Four times on each quadcopter, 1,600 times a year, a rotor arm's tube must be joined to a hinge that folds 90° downward. In mm from the hinge pin's axis, x outward, z up: the pin is Ø4; the body's fork is 19 wide, with a nylon washer Ø9 × 0.8 on each side, and its stop wall stands at x -7; from that wall, at z 0, a sprung lock bolt sticks out by 3.1, Ø4.4 at the wall with an 8° taper, and must hold the arm without play both open and folded; the tube, Ø18 outside, starts at x 10.5, z 12, and is clocked by a Ø2 dowel in a notch of its end, 2° to either hand. Up to four leads run from tube to body, and at x 186 the rotor lifts with 21 N or a hand presses down with 80 N.

Lift turns the arm up against the stop wall, so the end face at x -7 takes it. The hand's 80 N goes to the lock: 80 × 186 / 5.45 = 2.7 kN, about 300 MPa in the hole. I mill the part from 7075-T6, which yields only at about 500 MPa.

The knuckle is 18 mm wide. Washer seats 0.35 mm deep leave 0.1 mm of play in the fork. Its lower corner is rounded to 8 mm so that it turns past the wall, and the underside becomes the stop when folded. Each of the two lock holes leans by 8°, so that the tapered nose bears along one wall and wedges the arm home.

A sleeve of Ø21 holds the tube over 20.5 mm. It is slit by 1.5 mm and closed by two M2.5 screws in a lug below. Two dowel holes, one for each hand, let one part serve all four corners. The leads pass through a Ø12 bore.

CAD program (build123d, mm):

```python
"""Arm socket."""

import math
from build123d import *

PIN_DROP = 12  # the fold pin lies below the tube, so that thrust closes the hinge
CANT = 2  # about the arm, set by a dowel in its socket; mirrored between neighbours, so that the side thrusts cancel
FREE = {2: 2.3, 2.5: 2.8, 3: 3.4}  # clearance holes
LEAD = 0.3
KNUCKLE, TAIL_W, TAIL_TOP, PIN_D = 7, 18, 19.5, 4
WASHER_D = 9
WASHER_SEAT = 0.35
WIRE_WAY_D = 12
NOSE_D = 4.6
NOSE_TAPER = 8
TAKE_UP = 0.8
SLEEVE_D, SLEEVE_FROM, SLEEVE_TO, TUBE_SEAT = 21, 7.5, 31, 10.5
LUG_W, LUG_R, LUG_SCREWS, LUG_Z, SLIT = 8.5, 3.3, (20.5, 27.5), -1.2, 1.5
SOCKET_SAW = (25, 21.5, -8)
TUBE_D = 18
SLIP = 0.1
KEY_D = 2
KEY_R = 7.9
KEY_ANGLE = 45
EAST = (1, 0, 0)
WEST = (-1, 0, 0)
AFT = (0, 1, 0)
FORE = (0, -1, 0)
CUT = Mode.SUBTRACT


def polar(r, angles):
    return [(r * math.cos(math.radians(a)), r * math.sin(math.radians(a))) for a in angles]


def spun(profile):
    return Solid.revolve(Face(Wire.make_polygon([(r, 0, z) for r, z in profile])), 360, Axis.Z)


def pattern(shape, points, along, mode):
    with Locations(*[Plane(p, z_dir=along).location for p in points]):
        add(shape, mode=mode)


def holes(points, along, d, depth, lead=0):
    mouth = [(d / 2 + lead, 0), (d / 2, lead)] if lead else [(d / 2, 0)]
    pattern(spun([(0, 0), *mouth, (d / 2, depth), (0, depth)]), points, along, CUT)


def keyhole(d, width, length, r=3.2):
    """A round end with a straight limb along +y, blended."""
    with BuildSketch() as outline:
        Circle(d / 2)
        Rectangle(width, length, align=(Align.CENTER, Align.MIN))
        fillet([v for v in outline.vertices() if abs(abs(v.X) - width / 2) < 1e-6 and v.Y < length - 1], r)
    return outline.sketch


def side(y):
    """The plane across y, with x and z as its own axes; it faces -y."""
    return Plane.XZ.offset(-y)


def saw_cut(saw, start, width):
    """The slit that a saw leaves, coming in from start."""
    d, *end = saw
    with BuildSketch(side(0)) as cut:
        SlotCenterPoint(((start[0] + end[0]) / 2, (start[1] + end[1]) / 2), end, d)
    extrude(cut.sketch, width / 2, both=True, mode=CUT)


LEAN, SLOPE = polar(1, [NOSE_TAPER])[0], math.tan(math.radians(NOSE_TAPER))
LOCK_OFFSET, LOCK_DEPTH = NOSE_D / 2 * (1 / LEAN[0] - 1) + TAKE_UP * SLOPE, 4
LOCK_HOLES = [((-KNUCKLE, 0, LOCK_OFFSET), (LEAN[0], 0, LEAN[1])), ((LOCK_OFFSET, 0, -KNUCKLE), (LEAN[1], 0, LEAN[0]))]
KEY_HOLES = {hand: (-KNUCKLE, y, PIN_DROP + z) for hand in (1, -1) for y, z in polar(KEY_R, [hand * (KEY_ANGLE + CANT) - 90])}
WASHER_SEATS = [((0, s * TAIL_W / 2, 0), (0, -s, 0)) for s in (1, -1)]

keel = PIN_DROP - SLEEVE_D / 2 + 0.1
with BuildPart() as socket:
    with BuildSketch(side(0)) as tail:  # its end face meets the clevis when open, its underside when folded
        with Locations((-KNUCKLE, -KNUCKLE)):
            Rectangle(SLEEVE_FROM + KNUCKLE, TAIL_TOP + KNUCKLE, align=Align.MIN)
        back = tail.vertices().group_by(Axis.X)[0].sort_by(Axis.Y)
        fillet(back[0], KNUCKLE + 1)
        fillet(tail.vertices().group_by(Axis.X)[0].sort_by(Axis.Y)[-1], KNUCKLE - 1)
    extrude(amount=TAIL_W / 2, both=True)
    with BuildPart():  # the sleeve, with its clamp lug
        extrude(Plane((SLEEVE_FROM, 0, PIN_DROP), x_dir=FORE, z_dir=EAST) * keyhole(SLEEVE_D, LUG_W, SLEEVE_D), SLEEVE_TO - SLEEVE_FROM)
        with BuildSketch(side(0)) as flank:
            front, low, top = LUG_SCREWS[0] - LUG_R, LUG_Z - LUG_R, PIN_DROP + SLEEVE_D
            Polygon((0, top), (0, low), (SLEEVE_FROM, low), (SLEEVE_FROM, keel), (front, keel), (front, low), (SLEEVE_TO, low), (SLEEVE_TO, top),
                    align=None)
            fillet(flank.vertices().group_by(Axis.Y)[0].sort_by(Axis.X)[2:], LUG_R)
            fillet([flank.vertices().sort_by_distance((x, keel))[0] for x in (SLEEVE_FROM, front)], 2.6)
        extrude(amount=SLEEVE_D, both=True, mode=Mode.INTERSECT)
    holes([(SLEEVE_TO, 0, PIN_DROP)], WEST, TUBE_D + SLIP, SLEEVE_TO - TUBE_SEAT, LEAD)
    holes([(TUBE_SEAT, 0, PIN_DROP)], WEST, WIRE_WAY_D, TUBE_SEAT + KNUCKLE)
    holes(KEY_HOLES.values(), EAST, KEY_D + 0.03, TUBE_SEAT + KNUCKLE)
    for at, along in WASHER_SEATS:
        holes([at], along, WASHER_D + 0.1, WASHER_SEAT)
    holes([(0, WASHER_SEAT - TAIL_W / 2, 0)], AFT, PIN_D + 0.03, TAIL_W, LEAD)
    for at, along in LOCK_HOLES:
        holes([Vector(at) - Vector(along)], along, NOSE_D, LOCK_DEPTH + 1)
    saw_cut(SOCKET_SAW, (SLEEVE_TO + 15, SOCKET_SAW[2]), SLIT)
    holes([(x, -LUG_W / 2, LUG_Z) for x in LUG_SCREWS], AFT, FREE[2.5], LUG_W / 2)
    holes([(x, LUG_W / 2, LUG_Z) for x in LUG_SCREWS], FORE, 2.5, LUG_W / 2)

result = socket.part
```
